- Leads a hand-turned shaft oil-tight through a transformer's cover, and defines its five positions.
- Datum: shaft axis and cover top. The cover is 10 mm thick, with a 42.5 mm hole that has a flat 19.75 mm behind the axis.
- An M42 × 2 nut, 17 mm high, on the cover draws this piece up from below.
- Gasket under the cover: 60/48.5 mm, 3 mm thick, to be squeezed to 2.4 mm.
- Shaft: 11.94 mm, O-rings at heights 0 and 12; its collar, 20 × 4 mm, ends at 28.
- A knob turns on top at 28. Its 5 mm pin, 15 mm from the axis, reaches 11.5 mm down when locked and 4.5 mm when lifted. Positions are 72° apart, the middle one straight in front of the axis; travel must stop at the outer two.
- Two M6 bolts from below, 22 mm either side and 26 mm behind the axis, carry the switch.
- Torque 3.3 N m; oil at 30 kPa.
- 200 a year.

The shaft turns straight in the metal, so free-cutting brass serves as body and bearing in one. Bore, seal face, shoulder and thread are turned in one chucking and run true.

A 48 mm shoulder, 2.4 mm high, meets the cover metal to metal. It fixes the gasket's squeeze however hard the nut is pulled. The 82 mm flange below is 10 mm thick and holds the M6 threads just outside the gasket. A flat 19.5 mm from the axis keys the gland in the cover.

The top has five holes of 5.1 mm, 12.5 mm deep, for the locked pin. A groove 5.3 mm wide and 5.5 mm deep links them over 288°. The lifted pin still runs in it, so its ends are the stops, and no separate stop is needed. A 21 mm recess takes the shaft's collar, and a cone below it leads the O-rings into the bore.

The part in OpenSCAD (millimetres):

```openscad
// Tap gland. Its shoulder is drawn up against the cover, metal to metal, and so sets the squeeze of the gasket round it.

$fn = 144;
eps = 0.01;

COVER_T = 10;
SQUEEZED = 0.8;  // the gasket is squeezed to this share of its free thickness
TAP_STEP = 72;
TAP_POSITIONS = 5;
TAP_TURN = TAP_STEP * (TAP_POSITIONS - 1) / 2;

GLAND_THREAD = 42;
GLAND_FLAT = 19.5;
GLAND_FLANGE_D = 82;
GLAND_FLANGE = 10;
GLAND_SHOULDER_D = 48;
GLAND_SEAL = 3;
GLAND_NECK_D = 38.5;
GLAND_THREADED = 20;
GLAND_TOP = 28;

SHAFT_D = 12;
SHAFT_COLLAR_D = 20;
SHAFT_COLLAR = 4;

KNOB_LIFT = 7;

INDEX_R = 15;
INDEX_D = 5;
INDEX_OUT = 11.5;
INDEX_HOLE_D = INDEX_D + 0.1;
INDEX_HOLE_DEPTH = INDEX_OUT + 1;
INDEX_GROOVE_W = INDEX_D + 0.3;
INDEX_GROOVE_DEPTH = INDEX_OUT - KNOB_LIFT + 1;

GLAND_SEAT = -COVER_T - GLAND_SEAL * SQUEEZED;
GLAND_FOOT = GLAND_SEAT - GLAND_FLANGE;

TAP_HANGER_BOLTS = 44;
TAP_HANGER_BOLT_Y = 26;

M6_D = 6;
EDGE = 0.5;

bore = SHAFT_D / 2;
recess = SHAFT_COLLAR_D / 2 + 0.5;
neck = GLAND_NECK_D / 2;
flange = GLAND_FLANGE_D / 2;
foot = GLAND_FOOT;

function index_holes() = [
    for (k = [0 : TAP_POSITIONS - 1])
        let (angle = k * TAP_STEP - TAP_TURN)
        [INDEX_R * sin(angle), -INDEX_R * cos(angle)]
];

function tap_hanger_bolts() = [
    for (side = [-1, 1]) [side * TAP_HANGER_BOLTS / 2, TAP_HANGER_BOLT_Y]
];

// Points of an arc, without its last, where the next arc begins
function arc(centre, r, from, to, steps) = [
    for (i = [0 : steps - 1])
        let (angle = from + (to - from) * i / steps)
        centre + r * [cos(angle), sin(angle)]
];

// A slot of width w along an arc about the origin, with round ends
module slot_arc(r, from, to, w) {
    start = r * [cos(from), sin(from)];
    end = r * [cos(to), sin(to)];
    polygon(concat(
        arc([0, 0], r + w / 2, from, to, 120),
        arc(end, w / 2, to, to + 180, 48),
        arc([0, 0], r - w / 2, to, from, 120),
        arc(start, w / 2, from + 180, from + 360, 48)
    ));
}

module body() {
    rotate_extrude()
        polygon([
            [bore, foot],
            [flange - EDGE, foot],
            [flange, foot + EDGE],
            [flange, GLAND_SEAT],
            [GLAND_SHOULDER_D / 2, GLAND_SEAT],
            [GLAND_SHOULDER_D / 2, -COVER_T],
            [GLAND_THREAD / 2, -COVER_T],
            [GLAND_THREAD / 2, GLAND_THREADED],
            [neck, GLAND_THREADED + GLAND_THREAD / 2 - neck],
            [neck, GLAND_TOP],
            [recess, GLAND_TOP],
            [recess, GLAND_TOP - SHAFT_COLLAR],
            [bore + 0.7, GLAND_TOP - SHAFT_COLLAR],
            [bore, GLAND_TOP - SHAFT_COLLAR - 2]
        ]);
}

module gland() {
    difference() {
        body();

        // The flat that keys it in the cover
        translate([-GLAND_THREAD / 2, GLAND_FLAT, -COVER_T])
            cube([GLAND_THREAD, GLAND_THREAD, 2 * GLAND_TOP]);

        // The lifted pin runs in a groove, whose ends stop it; it drops into one hole for each tap
        translate([0, 0, GLAND_TOP - INDEX_GROOVE_DEPTH])
            linear_extrude(INDEX_GROOVE_DEPTH + eps)
                slot_arc(INDEX_R, -90 - TAP_TURN, -90 + TAP_TURN, INDEX_GROOVE_W);
        for (p = index_holes())
            translate([p[0], p[1], GLAND_TOP - INDEX_HOLE_DEPTH])
                cylinder(d = INDEX_HOLE_D, h = INDEX_HOLE_DEPTH + eps);

        for (p = tap_hanger_bolts())
            translate([p[0], p[1], GLAND_FOOT - eps])
                cylinder(d = M6_D, h = GLAND_FLANGE + 2 * eps);
    }
}

gland();
```
